A surgical scope is clamped by its 14 mm steel neck between two metal half clamps, and must stay electrically insulated from them. Two equal liners do this, one in each half; 80 a year. Measured from the neck's axis, each half has an 18 mm bore, 26 mm long, and its flat face stops 1.5 mm short of the parting plane. One half swings open about a pin 17 mm to the side of the axis and 6 mm beyond the parting plane, and its liner must not catch the neck. The neck is plain for only 16 mm on one side of the clamp's middle. Keep at least 4 mm of surface path from scope to metal. Fluids and disinfectant reach it.

The bores leave a 2 mm wall between neck and metal. The short way for a leak is round the edges, so the liner has one there too.

- At each end a 24 mm flange, 2 mm thick, overlaps the metal by 3 mm. A leak has to go 5 mm up its face and 2 mm over its rim.
- Along the parting plane, 1 mm lips reach 11.8 mm from the axis. The path there is about 6 mm.

Each liner stops 0.5 mm short of the parting plane, so the two never touch and the clamp's force goes to the neck. Overall it ends 15.1 mm from the middle, within the plain 16 mm.

Below its round crown the bore flares by 25° on each side. A plain half circle would catch the neck as the clamp swings about its offset pin.

PA12 printed from powder is tough, insulates, and is glued into its half. As printed, though, its skin is rough and porous: it soaks up fluid that wiping leaves behind, just where a leak would run. So each liner is vapour-smoothed all over before it is glued in: that closes the pores, and the skin wipes clean.

The model, in CadQuery:

```python
"""Clamp liner. Two of them insulate the scope from the metal half clamps: 2 mm of wall, and 6 mm of creepage over lips and flanges. Its mouth flares, so that the half that opens swings clear of the neck."""

import math
import cadquery as cq

SIDES = (-1, 1)

clamp_l = 26
clamp_gap = 1.5
scope_neck = 14
liner_d = 18

half, lip, r, flare = clamp_l / 2 + 0.1, liner_d / 2 + 3, scope_neck / 2, math.radians(25)

piece = cq.Workplane("YZ").circle(liner_d / 2).extrude(half, both=True)
piece = piece.union(
    cq.Workplane("XY").box(2 * half, 2 * (lip - 0.2), clamp_gap, centered=(True, True, False))
)
for s in SIDES:
    piece = piece.union(cq.Workplane("YZ", origin=(s * half, 0, 0)).circle(lip).extrude(s * 2))

piece = piece.cut(
    cq.Workplane("XY")
    .box(2 * clamp_l, 3 * lip, 2 * lip, centered=(True, True, False))
    .translate((0, 0, 0.5 - 2 * lip))
)

neck = (
    cq.Workplane("YZ")
    .moveTo(-r / math.cos(flare), 0)
    .lineTo(r / math.cos(flare), 0)
    .lineTo(r * math.cos(flare), r * math.sin(flare))
    .threePointArc((0, r), (-r * math.cos(flare), r * math.sin(flare)))
    .close()
    .extrude(clamp_l, both=True)
)

result = piece.cut(neck)  # printed in PA12, then vapour-smoothed all over to close its pores
```
